We need the side wall of an optical encoder: it keeps dust and stray light off the disc, spaces the circuit board and steadies the light source.

Datum: axis and the encoder housing's rear face, z to the rear.
- Housing: its rear edge is a 58.7 spigot, cut back 1.7. The body is 62 across.
- Circuit board: 62 across, front face at z = 11. Four M2.5 screws on a 55 circle at 35°, 145°, 215° and 325° pass through it into the housing.
- Disc: 46 across, turning between z = 3.3 and 4.3.
- Detector board on the housing: 1 thick, within a radius of 28.7, y below -13 and x within ±18.
- Light source: soldered to the circuit board at (0, -20.5). Its can is 4.7 across with a 5.4 rim next to the board, and its lens ends at z = 5.3.

It runs at up to 100 °C. Make 5,000 a year.

A thin ring with columns and a lamp holder is a moulding. Black PBT-GF30 blocks the light and keeps its shape at 100 °C.

The wall is 1.5 thick and 58.9 inside at its lip, which slides over the housing's spigot. The lip reaches 1.5 forward into a cut of 1.7, so it never bottoms. Four columns, 5.6 across, stand on the housing and carry the circuit board at z = 11. The screws run through them, so their clamping force goes through the columns and not the wall. The columns stay 1.7 outside the turning disc.

The lamp's holder hangs from the board end, joined to the wall by a 3 wide web. It is 5.5 deep and so ends 1.2 above the disc. Its hole is 4.9 for the can, with a wider step for the rim.

Wall, columns and holder taper slightly, so the part leaves the mould without slides.

The model, in build123d:

```python
"""Dust ring."""

import math
from build123d import *

CLEAR = {2: 2.2, 2.5: 2.7, 3: 3.4, 4: 4.5, 5: 5.5, 8: 9}
REBATE_D = 58.7
REBATE_L = 1.5
TRACK_R = 20.5
RING_H, RING_WALL, COLUMN_D, COLUMN_PCD, COLUMN_ANGLES = 11, 1.5, 5.6, 55, (35, 145, 215, 325)
HOLDER_D, HOLDER_H, HOLDER_WEB = 8.4, 5.5, 1.5
EMITTER_D = 4.7
EMITTER_FLANGE_D = 5.4


def polar(radius, angle):
    return radius * math.cos(math.radians(angle)), radius * math.sin(math.radians(angle))


def lean(depth, degrees):
    return depth * math.tan(math.radians(degrees))


def section(*points):
    """Half section through the axis, from (diameter, z) points; a third number rounds that corner."""
    with BuildSketch(Plane.XZ) as half:
        with BuildLine():
            Polyline(*[(d / 2, z) for d, z, *_ in points], close=True)
        make_face()
        for d, z, radius in [corner for corner in points if len(corner) > 2]:
            fillet(half.vertices().sort_by_distance((d / 2, z, 0))[0], radius)
    return half.sketch


def cone(d, z0, z1, draft):
    """Half section of a drafted boss or core pin, d across at z0 and narrower at z1."""
    return section((0, z0), (d, z0), (d - 2 * lean(abs(z1 - z0), draft), z1), (0, z1))


def turned(half):
    with BuildPart() as part:
        revolve(half, Axis.Z)
    return part.part


COLUMN_HOLES = [polar(COLUMN_PCD / 2, angle) for angle in COLUMN_ANGLES]

inside, slope = REBATE_D + 0.2, 2 * lean(RING_H + REBATE_L, 0.6)
outside = inside + 2 * RING_WALL
with BuildPart() as ring:
    revolve(section((inside, -REBATE_L), (outside, -REBATE_L), (outside - slope, RING_H), (inside - slope, RING_H)), Axis.Z)
    with Locations(*COLUMN_HOLES):
        add(turned(cone(COLUMN_D, RING_H, 0, 0.6)))
    with BuildSketch(Plane.XY.offset(RING_H)):
        with Locations((0, -TRACK_R)):
            Circle(HOLDER_D / 2)
            Rectangle(2 * HOLDER_WEB, inside / 2 + 0.5 - TRACK_R, align=(Align.CENTER, Align.MAX))
    extrude(amount=-HOLDER_H, taper=1)
    with Locations(*COLUMN_HOLES):
        add(turned(cone(CLEAR[2.5] + 0.3, 0, RING_H, 0.6)), mode=Mode.SUBTRACT)
    with Locations((0, -TRACK_R, RING_H)):
        CounterBoreHole(EMITTER_D / 2 + 0.1, EMITTER_FLANGE_D / 2 + 0.15, 1.2)

result = ring.part
```
